Under each long edge of a drone's speed controller, a heat sink takes half the board's heat, through twelve transistors, to the metal deck and the air: about 8 W in hover and 38 W for seconds; 800 are needed a year. From the board's centre, with z = 0 on the deck, the board's underside is at z = 7, the transistors, each 6.4 x 5.2 x 1 mm, hang from it in a row at x = 24.5 with a 6 mm pitch, and soft thermal putty at least 0.5 mm thick must fit below them. The board stands on rubber grommets, 6.4 mm across and reaching 2.5 mm below it, at (15.25, ±15.25), where M3 screws come up through the deck, and soldered wires come through at x = 32.3.

Everything along the transistor row is the same, so one constant section does the job: an extrusion in aluminium 6063-T6, sawn to 72 mm, drilled, tapped and anodised. That length covers the row's 71.2 mm.

The section has two levels. A shelf 4.5 mm high carries the grommets, which sets the board at z = 7. Beside it a rail 5.4 mm high, from x = 19 to 29, runs under the transistors and leaves 0.6 mm for putty. It stops 3.3 mm short of the wires' centres.

The solid shelf and two walls 1.5 mm thick carry the rail's heat down to the deck, with two ducts 2.75 mm wide between them for air. The M3 screws thread through the shelf, so they pull the sink down on the deck and hold the board as well.

CAD program (CadQuery, mm):

```python
"""Heat sink. The left one, drawn where it sits, on z = 0. The board screws thread through its shelf and draw it down on thermal paste."""

import cadquery as cq

ROTORS = {"front left": (1, -1, 1, -5), "front right": (-1, -1, -1, 65), "rear right": (-1, 1, 1, -5), "rear left": (1, 1, -1, 65)}
QUARTERS = [rotor[:2] for rotor in ROTORS.values()]
BASE_T = 2.5
ARM_T = 8
CENTRE_T = 2
CAP_HEAD = {2: (3.8, 2, 1.5), 4: (7, 4, 3)}  # ISO 4762: across, high, key
BASE_Z = CAP_HEAD[4][1]
ARM_Z = BASE_Z + BASE_T
CENTRE_Z = ARM_Z + ARM_T
DECK_Z = CENTRE_Z + CENTRE_T
STACK = 30.5
SINK_FROM, SINK_RAIL, SINK_TO, SINK_L, SINK_SHELF, SINK_WALL, SINK_DUCTS, SINK_CORNER = 11.5, 19, 29, 72, 4.5, 1.5, 2, 0.4
THERMAL_PAD_T = 1.6
GROMMET_FLANGE = 2.5
GROMMET_Z = DECK_Z + SINK_SHELF
ESC_Z = GROMMET_Z + GROMMET_FLANGE
SINK_H = ESC_Z - THERMAL_PAD_T - DECK_Z


def four(x, y):
    return [(sx * x, sy * y) for sx, sy in QUARTERS]


STACK_SCREWS = four(STACK / 2, STACK / 2)


def sink_corners():
    """x and height: a shelf for the grommets, and a rail under the transistors whose fins stand on the deck."""
    pitch = (SINK_TO - SINK_RAIL - SINK_WALL) / SINK_DUCTS
    roof = SINK_H - SINK_WALL
    ducts = []
    for k in range(SINK_DUCTS):
        left, right = SINK_RAIL + k * pitch + SINK_WALL, SINK_RAIL + (k + 1) * pitch
        ducts += [(left, 0), (left, roof), (right, roof), (right, 0)]
    return [(SINK_FROM, 0), *ducts, (SINK_TO, 0), (SINK_TO, SINK_H), (SINK_RAIL, SINK_H), (SINK_RAIL, SINK_SHELF), (SINK_FROM, SINK_SHELF)]


sink = (
    cq.Workplane("XZ")
    .polyline(sink_corners())
    .close()
    .extrude(SINK_L / 2, both=True)
    .edges("|Y")
    .fillet(SINK_CORNER)
)
screws = (
    cq.Workplane("XY")
    .pushPoints([(x, y) for x, y in STACK_SCREWS if x > 0])
    .circle(3 / 2)
    .extrude(SINK_H, both=True)
)

result = sink.cut(screws)
```
